The open end of an air cylinder has to be closed against 8 bar, in 8,000 grippers a year.

Datum: upper face of an 11 mm DIN 472 retaining ring, Z into the cylinder. The bore is 11 mm up to Z 0.9 and 10.6 mm beyond, with a lead-in 0.2 mm wide and 0.55 mm long at the step. Hard anodising takes 0.025 mm off both diameters. The seal is an 8.5 x 1 nitrile O-ring.

A rubbery stop for the piston sits on your inner face, which must be at Z 3.4. It is 8 mm across, with a 0.6 mm thick lip of 4.6 mm bore that widens to 5.3 mm above.

The customer's Hall sensor screws in from outside, on the axis, with an M3 thread. It reads a magnet in the piston. The plug goes in from outside, must leave the ring room to find its groove, and has to come out again.

Air at 8 bar pushes the plug outwards with 0.8 x π/4 x 10.6² = 71 N, which the retaining ring takes. A turned piece of 6061-T6 is ample, and aluminium does not disturb the sensor's field.

The body is 10.52 mm in diameter with a 10.92 mm flange, 0.08 mm under each bore. The flange is 0.65 mm thick, against 0.9 mm from ring to step. The plug can therefore be pushed in past its place while the ring springs into its groove. The first air then sets it back against the ring. A cone above the flange meets the bore's lead-in.

The O-ring's groove has a 9 mm floor, which squeezes the cord to about 0.8 mm. On the inner face, a 4.6 mm hub with a 5.2 mm bead holds the stop.

The M3 thread is 2.8 mm deep and blind, with 0.7 mm of metal left between sensor and cylinder. A screw in it also draws the plug out.

CAD program (CadQuery, mm):

```python
"""End plug."""

import cadquery as cq

EDGE = 0.2  # edge break
METAL_PLAY = 0.08  # of body and flange in their bores, across the diameter; the bores' hard anodising takes 0.025 of it
M3 = (3, 0.5)
SEAT_EDGE = 0.1
MOUTH_D, MOUTH_TOP = 11, 3.3
RING_Z = 1.4
RELIEF_D = 10.6
PLUG_LEAD = (0.2, 0.55)
BUFFER_LIP = 0.6
BUFFER_HUB_D, BEAD_D, BUFFER_HUB_H = 4.6, 5.2, 0.9
RING_T = 1
PLUG_Z = RING_Z + RING_T
PLUG_D, PLUG_L = RELIEF_D - METAL_PLAY, 3.4
PLUG_FLOAT = 0.25  # the plug goes in past its place, so that the ring finds its groove; the air then holds it against the ring
PLUG_FLANGE_D, PLUG_FLANGE_T = MOUTH_D - METAL_PLAY, MOUTH_TOP - PLUG_Z - PLUG_FLOAT
PLUG_GROOVE_D, PLUG_GROOVE_W, PLUG_GROOVE_Z = 9, 1.3, 1.65
SENSOR_THREAD, SENSOR_DRILL = 2.8, 3.6  # M3 for the accessory Hall sensor, which faces the magnet along the axis


def annulus(outer, inner, thickness):
    return cq.Workplane("XY").circle(outer / 2).circle(inner / 2).extrude(thickness)


def buffer_hub():
    """The beaded hub that holds a buffer, up from z = 0."""
    return (
        cq.Workplane("XY")
        .circle(BUFFER_HUB_D / 2)
        .extrude(BUFFER_LIP)
        .faces(">Z")
        .workplane()
        .circle(BEAD_D / 2)
        .extrude(BUFFER_HUB_H - BUFFER_LIP)
        .faces(">Z")
        .edges()
        .chamfer(SEAT_EDGE)
    )


r, flange, (across, along) = PLUG_D / 2, PLUG_FLANGE_D / 2, PLUG_LEAD
plug = (
    # While the ring is fitted, the flange's cone stops on the lead-in of the plug's seat
    cq.Workplane("XZ")
    .polyline([(0, 0), (flange, 0), (flange, PLUG_FLANGE_T), (flange - across, PLUG_FLANGE_T + along), (r, PLUG_L - EDGE), (r - EDGE, PLUG_L), (0, PLUG_L)])
    .close()
    .revolve(360, (0, 0), (0, 1))
    .cut(annulus(MOUTH_D, PLUG_GROOVE_D, PLUG_GROOVE_W).translate((0, 0, PLUG_GROOVE_Z)))
    .union(buffer_hub().translate((0, 0, PLUG_L)))
    # The plug is also gripped, and drawn out, by the sensor's thread
    .faces("<Z")
    .workplane(origin=(0, 0, 0))
    .cboreHole(M3[0] - M3[1], M3[0], SENSOR_THREAD, SENSOR_DRILL)
)

result = plug
```
